A gearmotor under a lander's deck turns a threaded rod, which raises a folding boom. The part between them must pass on the torque and keep the rod's thrust off the motor. One a year.

Along the shaft, from the motor's mounting face:

- 0 to 3 mm: a fixed bracket, with a Ø9 hole round the shaft. 3 to 4 mm: a thrust washer, Ø14 outside and Ø6.2 inside.
- Motor shaft: Ø6 with a 0.5 mm flat, ending at 18.5 mm.
- The travelling nut comes as near as 43 mm.
- Rod: M8, plain thread to its end. It must not work loose in either direction of turning.
- The deck's underside is 22 mm from the axis.
- Thrust: toward the motor, 230 N, with peaks of 460 N; away from it only lightly, as the raised boom starts down. Torque: 0.3 N m at 60 rpm.

All the heavy thrust points at the motor, so the coupling's own end face can be the bearing. It is Ø14, like the washer. The bracket backs the washer only outside its Ø9 hole, and from there to the coupling's outer chamfer, at Ø13, the face presses with 460 / 69 mm² = 6.7 MPa at the peak. That load goes into the bracket and not into the motor's shaft.

I turn it from 303 stainless steel, which gives a smooth, rust-free face for the washer to run on. It reaches from 4 to 40 mm, 3 mm short of the nut's nearest place.

One end is reamed to Ø6, 15 mm deep, half a millimetre more than the shaft needs, so the shaft can't bottom and lift the face off the washer. An M3 set screw bears on the flat. At 0.3 N m the flat turns against the edge of the screw's 2 mm tip, 1 mm off the axis, and pushes it with up to 300 N. The peak thrust takes twice the torque, so 600 N, or 120 MPa in the M3 thread, which bears it. The other end is tapped M8, 12 mm deep. The rod goes in 10 mm and is bonded, since a plain thread would unscrew when the motor reverses.

The model, in CadQuery:

```python
"""Screw coupling. Joins the gearmotor's shaft to the threaded rod, and bears on the thrust washer."""

import cadquery as cq

PITCH = {2: 0.4, 2.5: 0.45, 3: 0.5, 4: 0.7, 5: 0.8, 6: 1, 8: 1.25, 10: 1.5}
LEAD = 0.5  # lead-in chamfer
WORM_SHAFT_D = 6
WORM_SHAFT_L = 19
SCREW_D = 8
SCREW_IN = 10
COUPLING_D = 14
COUPLING_Z = (4, 40)
COUPLING_SET = 14


def blind_tap(body, d, depth):
    """Thread to depth, and the tap drill three pitches further."""
    return (
        body.faces(">Z")
        .workplane()
        .cboreHole(round(d - PITCH[d], 1), d, depth, depth + 3 * PITCH[d])
    )


low, high = COUPLING_Z
part = (
    cq.Workplane("XY", origin=(0, 0, low))
    .circle(COUPLING_D / 2)
    .extrude(high - low)
    .faces("<Z")
    .workplane()
    .hole(WORM_SHAFT_D, WORM_SHAFT_L - low)
    .faces("<Z or >Z")
    .edges()
    .chamfer(LEAD)
)
set_screw = cq.Workplane("YZ", origin=(0, 0, COUPLING_SET)).circle(3 / 2).extrude(COUPLING_D)
part = part.cut(set_screw)

result = blind_tap(part, SCREW_D, SCREW_IN + 2)
```
